Between a patrol robot's keyed 20 mm axle and its wheel rim sits a piece that passes on up to 30 N m and lets the rim come off at service. From the side plate's face outward, it butts on a spacer at 60 mm and is held by a 38 mm cap at 84; a 30 mm lip seal runs on it between 62 and 70, where the 54 mm wide bearing housing ends; the rim's 6 mm web lies at 78 to 84, with a 40 mm centre hole and six 5.5 mm holes on an 80 mm circle. The axle's key is 6 x 6 x 18 mm, spray is usual, and 200 are made a year.

The key decides the material. At 30 N m it pushes with 3,000 N on about 12 x 2.5 mm of the keyway's side, 100 MPa, which C45 carries easily. The same piece gives the seal a steel track. I turn it from bar, broach the keyway right through, plunge-grind the neck to Ra 0.2 to 0.8 µm for the seal's lip, and zinc plate all but the neck, as zinc is too soft for a lip to run on. The bare neck is greased on assembly.

The neck is 30 mm for the seal, with a chamfer 1.5 mm long and 0.5 deep at its start that leads the lip on. The flange starts at 71 mm, 1 mm clear of the housing, and is 7 mm thick and 96 across. Its six M5 threads go right through, and the rim comes off from outside without disturbing the axle.

A 39.96 mm pilot centres the rim and runs the full depth of its web, so the cap at 84 mm presses on the hub alone. The keyway leads from that joint under the seal to the spacer at 60 mm, so if the joint were dry, spray could get round the seal to the bearings. I therefore have the cap and its screw's head bedded in sealant on assembly. The screw is tightened while the sealant is wet, so that the cap still clamps metal on metal, and what squeezes out is wiped off before the rim goes on. The 38 mm cap passes through the rim's 40 mm hole, so the rim comes off without breaking the sealant; whoever takes the cap off must bed it anew.

The part in CadQuery (millimetres):

```python
"""Hub."""

import cadquery as cq

SLIP = 0.02  # taken off the pilot's radius, so that it slides into the rim's hole
RIM_WEB = 6
RIM_PCD = 80
RIM_PILOT = 40
AXLE_D, WHEEL_BEARING, WHEEL_SPACER = 20, (20, 42, 12), 4  # 6004
BEARING_SEAT = 28
CLIP_SEAT = BEARING_SEAT + 2 * WHEEL_BEARING[2] + WHEEL_SPACER
HUB_NECK, HUB_D, HUB_FLANGE, HUB_FACE, HUB_KEY = 30, 96, 7, 78, (6, 18)
HUB_START, HUB_END = CLIP_SEAT + WHEEL_SPACER, HUB_FACE + RIM_WEB

r, pilot, back = AXLE_D / 2, RIM_PILOT / 2 - SLIP, HUB_FACE - HUB_FLANGE

hub = (
    cq.Workplane("XZ")
    .polyline([
        (r, HUB_START + 0.5), (r + 0.5, HUB_START),
        (HUB_NECK / 2 - 0.5, HUB_START), (HUB_NECK / 2, HUB_START + 1.5),
        (HUB_NECK / 2, back), (HUB_D / 2, back),
        (HUB_D / 2, HUB_FACE), (pilot, HUB_FACE),
        (pilot, HUB_END - 0.5), (pilot - 0.5, HUB_END), (r, HUB_END),
    ])
    .close()
    .revolve(360, (0, 0, 0), (0, 1, 0))
)

# DIN 6885; sealant under the cap shuts its outer end
keyway = cq.Workplane("XY").box(12.8, HUB_KEY[0], 4 * HUB_END).translate((-12.8 / 2, 0, 0))

holes = (
    cq.Workplane("XY", origin=(0, 0, HUB_FACE))
    .polarArray(RIM_PCD / 2, 0, 360, 6)
    .circle(5 / 2)
    .extrude(-HUB_FLANGE)
)

result = hub.cut(keyway).cut(holes)
```
